The battery of a pallet truck rides in a bay at the heel of the forks, and this panel closes the bay's left end. Heights count from the fork tops. The bay's front and rear walls face each other 170 mm apart, reach up to 582 mm and extend 8 mm beyond the panel's outer face; a 10 mm floor at 100 mm butts against its inner face. Below that floor a lift pivot lies at height 0, 34 mm ahead of the rear wall, and the panel should screen it from the side, yet its pin, with a 32 mm head, goes in from outside once the bay is built. Forks sink to 85 mm above the ground, where the panel must clear it by 30 mm. The lift cylinder pushes the front wall up with 31.4 kN at most, of which this panel may see half. 200 a year.

As a flat panel between two walls, it works as a shear web. I cut it by laser from 6 mm S355, 170 mm wide, so that it drops between the walls, and their 8 mm overhang gives a ledge for the fillet welds.

Its front edge is 502 mm high. If the panel took half of the cylinder's greatest thrust, the mean shear would be 15,700/(502 × 6) = 5 MPa, so 6 mm is chosen for easy welding and stiffness, not for strength.

The rear part runs down to 40 mm below the fork tops, which screens the pivot and still leaves 45 mm to the ground with the forks lowered. The lower front edge slopes up to the front wall.

A 42 mm hole on the pivot's axis lets the pin in with 5 mm to spare round its head.

The part in build123d (millimetres):

```python
"""Left bay side."""

from functools import cache
from build123d import *

SIDES = (-1, 1)
CUT = Mode.SUBTRACT
WALL = 6
PLATE = 10
CRANK_PIN_HEAD_D = 32
BAY_D = 190
BAY_FLOOR_Z = 100
BAY_TOP_Z = 582
CHARGE_Z = 260
CHARGE_PITCH = 130
CRANK_PIVOT_AT = (-44, 0)


def outline(*corners):
    """A face through corners (u, v), or (u, v, radius) where the corner is rounded."""
    with BuildSketch() as face:
        turning = sum(a[0] * b[1] - b[0] * a[1] for a, b in zip(corners, corners[1:] + corners[:1]))
        Polygon(*[corner[:2] for corner in (corners if turning > 0 else corners[::-1])], align=None)
        for u, v, *radius in corners:
            if radius and radius[0]:
                fillet(face.vertices().sort_by_distance((u, v, 0))[0], radius[0])
    return face.sketch


def holes(diameter, *centres):
    """Round holes in the open sketch."""
    with Locations(*centres):
        Circle(diameter / 2, mode=CUT)


def bay_side(charging):
    with BuildPart() as side:
        with BuildSketch(Plane.YZ):
            add(outline((PLATE - BAY_D, BAY_TOP_Z), (PLATE - BAY_D, BAY_FLOOR_Z - 20), (CRANK_PIVOT_AT[0] - 50, -40, 20), (-PLATE, -40, 8), (-PLATE, BAY_TOP_Z)))
            holes(CRANK_PIN_HEAD_D + 10, CRANK_PIVOT_AT)  # the crank pin goes in here
            if charging:
                holes(6, *[(-BAY_D / 2, CHARGE_Z + k * CHARGE_PITCH / 2) for k in SIDES])
                holes(36, (-BAY_D / 2, CHARGE_Z))
        extrude(amount=WALL / 2, both=True)
    return side.part


@cache
def make_left_bay_side():
    return bay_side(charging=False)


result = make_left_bay_side()
```
